Lint and grit thrown up by a robot's drive wheel must not reach the circuit boards or the wheel's encoder. Design a cover. The datum is the axle line, with distances inward from the wheel's outer face.

The tyre is 70 mm across, from 4 to 34. The hub is 60 mm across and continues to 61, and its rear screw heads sweep a radius of 30 mm up to 64. The base plate is 3 mm thick and its top lies 13 mm below the axle; its wheel cut-out extends 38 mm to each side and inward to 72, in the middle 40 mm to 76. The body's floor, 22 to 25 mm below the axle, is open as far as 74. The encoder's ring, 41 mm across, turns from 66 to 70; between it and the hub is a boss 38 mm across. The encoder's reader has a flat top 26 mm above the axle, from 65.5 to 99.5 and 14 wide. It is held by two M3 screws at 80 and 94. The body's skirt needs the first 4 mm free.

The cover must not be able to touch the wheel, even when fitted carelessly. Left and right wheels both need one: 6,000 a year.

The cover is an arch over the tyre, with legs on the base plate. Its inner radius of 38 mm leaves 3 mm to the tyre, and the legs stand just outside the plate's cut-out. The inner end is closed except for an opening of 32 mm radius, 2 mm clear of the hub.

Alone, the cover wouldn't keep the encoder and the boards clean. The inner end stands at 58, but the plate's cut-out runs on to 72 and more, so dirt could rise through at least 14 mm behind the cover. It could also pass sideways through the 6 mm between the plate and the body's floor.

So the cover has a second part: a pan, screwed under the body's floor once the wheel is in. Its bottom is 2 mm thick and 96 mm wide and runs from 56 to 84, so that it laps the floor on three sides. Two walls, 74 mm wide, stand on it and rise to the axle line. The first, from 59 to 61, stands 1 mm behind the cover's inner end and continues the 32 mm opening round the hub. It also covers the corners of the cover's own opening, which runs straight down below the axle and is almost 5 mm from the hub at the base plate. The second wall, from 64 to 66, stands between the hub and the encoder's ring. Its half-round opening of 22 mm radius is 3 mm clear of the boss and 1.5 mm clear of the ring. From its outer edge to the second wall, the bottom is cut out for the hub.

The second wall needs room, so the hub's designer is asked for rear screws with button heads, 1.65 mm high instead of 3. They end at 62.65, which is 1.35 mm from the wall; the present heads, which end at 64, would rub on it. Even with thin screws, the body's floor can shift by only 0.33 mm and the pan by 0.22 mm on the floor. With 0.5 mm allowed for the mouldings that makes 1.05 mm, so the pan can't touch the wheel either.

Three 2.9 x 9.5 mm tapping screws hold the pan. The body's designer is asked for three bosses on top of the floor, 6.5 mm across and 5 mm high, with 2.3 mm holes from below: one under the axle at 79, and one at 70 on each side, 43 mm from the axle. The screws' heads end 29.4 mm below the axle, so the hub, at 30 mm, is still the lowest.

A foam strip along each side of the cut-out, squeezed between the plate and the floor, closes the way round the pan. It is 8 mm wide and 8 mm high before it is squeezed, is glued to the floor and runs from the skirt to 64. Gaps of up to 3 mm remain round the hub; a trial on a dirty floor must show whether they are narrow enough. The program below builds the cover and the pan as separate pieces; its result is the cover alone.

A tongue about 14.5 mm wide reaches back to the encoder's reader and shares its two screws. It rises by 6.5 mm on the way, to pass over the hub and the turning screw heads.

The tongue's holes are 3.2 mm, close on the M3 screws. Even a screw at the thin end of its tolerance has only 0.33 mm of play. Over a 14 mm span that lets the guard turn by 1.4°, which moves its far end by about 2 mm, so it can't reach the tyre.

Cover and pan are moulded in ABS with 2 mm walls and 1° of draft; the pan's two tall walls have 0.5°, so that their tops stay 1.5 mm thick. Both shapes are symmetrical about the axle, so one mould for each serves both sides.

CAD program (build123d, mm):

```python
"""Wheel guard. Over the right wheel, about the axle's y. It stands on the base plate, and the reader's screws hold its tongue. A pan under the body's floor closes the way behind it.

x runs outward from the robot's middle, with the wheel's outer face at 184; z runs up from the floor, with the axle at 35.
"""

import math
from build123d import *

BODY = (185, 246, 2000, 380, 70)  # half width, half length, radii of the sides, the ends and the corners
DECK_Z, FLOOR_Z = 127, 10
WALL, DRAFT = 3, 1
TYRE_D = 70
HUB_FACE_X = 184
BRACKET_FROM, BRACKET_L = 71, 32
BRACKET = [(32, 0), (32, 6), (13, 6), (13, 20), (6, 27), (6, 34)]  # half of its section
BRACKET_TAP_SPAN = 14
READER = (34, 14, 5)
GUARD_X, GUARD_R, GUARD_NOTCH_R, GUARD_WALL, GUARD_TONGUE_W, GUARD_RISE = (126, 179.5), 38, 32, 2, 16, 6.5
GUARD_HOLE_D = 3.2  # ISO 273 fine: the two screws also keep the guard square to the wheel
PAN_X, PAN_W, PAN_WALL_W, PAN_DRAFT = (100, 128), 96, 74, 0.5
PAN_WALLS = [(124, GUARD_NOTCH_R, 119), (119, 22, 100)]  # x of each wall's middle, radius of its opening, and x from which that runs outward
PAN_SCREWS = [(105, 0), (114, -43), (114, 43)]  # into bosses on the body's floor
PAN_Z = FLOOR_Z - GUARD_WALL  # its underside
PLATE_Z = 19
PLATE_T = 3
PLATE_TOP = PLATE_Z + PLATE_T
UP = (Align.CENTER, Align.CENTER, Align.MIN)
AXLE_Z = TYRE_D / 2
BRACKET_X = HUB_FACE_X - BRACKET_FROM - BRACKET_L / 2


def polar(r, angle, middle=(0, 0)):
    return middle[0] + r * math.cos(math.radians(angle)), middle[1] + r * math.sin(math.radians(angle))


def lean(height):
    return height * math.tan(math.radians(DRAFT))


def drafted(sketch, height, angle=DRAFT):
    """A prism on z = 0 that narrows upward."""
    with BuildPart() as prism:
        extrude(sketch, amount=height, taper=angle)
    return prism.part


def rounded(size, radius, grow=0):
    with BuildSketch() as sketch:
        RectangleRounded(size[0] + 2 * grow, size[1] + 2 * grow, radius + grow)
    return sketch.sketch


BRACKET_TAPS = (-BRACKET_TAP_SPAN / 2, BRACKET_TAP_SPAN / 2)
READER_TOP = PLATE_TOP + BRACKET[-1][1] + READER[2]


def vault(r, x0):
    """A round arch over the axle from x0 outward; its legs flare down to the base plate."""
    spring = polar(r, DRAFT, (0, AXLE_Z))
    toe = spring[0] + lean(spring[1] - PLATE_TOP)
    with BuildPart() as arch:
        with BuildSketch(Plane.YZ.offset(x0 - WALL)):
            with BuildLine():
                CenterArc((0, AXLE_Z), r, DRAFT, 180 - 2 * DRAFT)
                Polyline((-spring[0], spring[1]), (-toe, PLATE_TOP), (toe, PLATE_TOP), spring)
            make_face()
        extrude(amount=BODY[0] - x0 + WALL, dir=(1, 0, 0))
        with Locations(((x0 + GUARD_X[1]) / 2, 0, PLATE_TOP)):
            add(drafted(rounded((GUARD_X[1] - x0, 4 * r), 1), 2 * r), mode=Mode.INTERSECT)
    return arch.part


def guard_ramp(lift=0):
    """All that lies under the guard's tongue, which climbs from the reader over the hub's rear screws."""
    tip, knee, root = BRACKET_X - BRACKET_TAP_SPAN, BRACKET_X + BRACKET_L / 2 - 1.4 * lift, GUARD_X[0] + 2 * GUARD_WALL
    low, high = READER_TOP + lift, READER_TOP + GUARD_RISE + lift
    with BuildPart() as ramp:
        with BuildSketch(Plane.XZ):
            Polygon((tip, PLATE_TOP), (root, PLATE_TOP), (root, high), (knee + lift + GUARD_RISE, high), (knee + lift, low), (tip, low), align=None)
        extrude(amount=GUARD_TONGUE_W, both=True)
        with Locations((root, 0, PLATE_TOP)):
            add(drafted(rounded((2 * (root - tip), GUARD_TONGUE_W), 4), DECK_Z), mode=Mode.INTERSECT)
    return ramp.part


with BuildPart() as guard:
    add(vault(GUARD_R + GUARD_WALL, GUARD_X[0]))
    add(guard_ramp(GUARD_WALL))
    add([vault(GUARD_R, GUARD_X[0] + GUARD_WALL), vault(GUARD_NOTCH_R, GUARD_X[0] - GUARD_WALL), guard_ramp()], mode=Mode.SUBTRACT)
    with Locations(*[(BRACKET_X + x, 0, READER_TOP) for x in BRACKET_TAPS]):
        Cylinder(GUARD_HOLE_D / 2, GUARD_WALL, align=UP, mode=Mode.SUBTRACT)

with BuildPart() as pan:
    with Locations((sum(PAN_X) / 2, 0, PAN_Z)):
        add(drafted(rounded((PAN_X[1] - PAN_X[0], PAN_W), 4), GUARD_WALL))
    for x, r, start in PAN_WALLS:  # the hub's opening is cut before the second wall is added
        with Locations((x, 0, PAN_Z)):
            add(drafted(rounded((GUARD_WALL, PAN_WALL_W), 0.8), AXLE_Z - PAN_Z, PAN_DRAFT))
        with Locations(Location((start, 0, AXLE_Z), (0, 90, 0))):
            Cylinder(r, BODY[0], align=UP, mode=Mode.SUBTRACT)
    with Locations(*[(*p, PAN_Z) for p in PAN_SCREWS]):
        Cylinder(GUARD_HOLE_D / 2, GUARD_WALL, align=UP, mode=Mode.SUBTRACT)

result = guard.part  # the cover; the pan is a moulding of its own, pan.part
```
